The sheet hood over a harvester head's valves is bolted down at its front foot, and this part gives those two bolts something to hold in. It joins two upright lugs of 12 mm plate whose inner faces stand 76 mm apart, 38 mm each side of the head's middle plane. Their straight front edges run from 5 mm below the hood's foot to 42 mm above it, 10 mm behind its sheet. A cross beam already joins the lugs there, and leaves 7.5 mm free behind their front edges at the bolts. The hood is 3 mm sheet with clearance holes for M10 × 16 bolts, 20 mm each side of the middle and 22 mm above its foot. Branches knock against the hood, and it comes off for service in the forest, so no loose nut may be needed behind it. 60 are needed a year.

Two M10 threads have to sit behind the hood, in reach of both lugs. A flat bar does it, laser-cut from S355 so that it welds to the lugs.

It is 10 mm thick, which fills the gap to the hood and gives each bolt a thread as long as its diameter. A 16 mm bolt passes 3 mm of hood and the whole strip, and ends 3 mm behind it between the lugs, clear of the cross beam.

The length is 112 mm. The lugs measure 100 mm over their outer faces, so 6 mm stands out at each end for a fillet weld. The height is 28 mm, centred on the bolts. That keeps it within the lugs' straight edges and leaves 9 mm of metal above and below each hole. The threads are cut after welding, so that heat and spatter don't spoil them. That takes a tap with a short lead of 2 to 3 threads, which runs out 4.5 mm at most; a lead of 6 threads, 9 mm long, would strike the cross beam.

CAD program (CadQuery, mm):

```python
"""Hood strip.

x runs up the hood, y across the head and z from the lugs toward the hood.
The origin lies on the lugs' front edges, midway between the bolts and 22 mm above the hood's foot."""

import cadquery as cq

NEAR, FAR = -1, 1
SIDES = (NEAR, FAR)

PLAY = 1  # on each side of a cylinder's eye between two lugs
EAR_T = 12
LONG_EYE = 74
LONG_GAP = LONG_EYE + 2 * PLAY
LONG_GRIP = LONG_GAP + 2 * EAR_T
NOSE_STRIP, NOSE_SCREW_Y = (8, 22, 36), 20  # up the hood's front from its foot: edge, screws, edge
STRIP_T = 10

plate = (
    cq.Workplane("XY")
    .rect(NOSE_STRIP[2] - NOSE_STRIP[0], LONG_GRIP + 12)
    .pushPoints([(0, s * NOSE_SCREW_Y) for s in SIDES])
    .circle(10 / 2)
    .extrude(STRIP_T)
)

result = plate
```
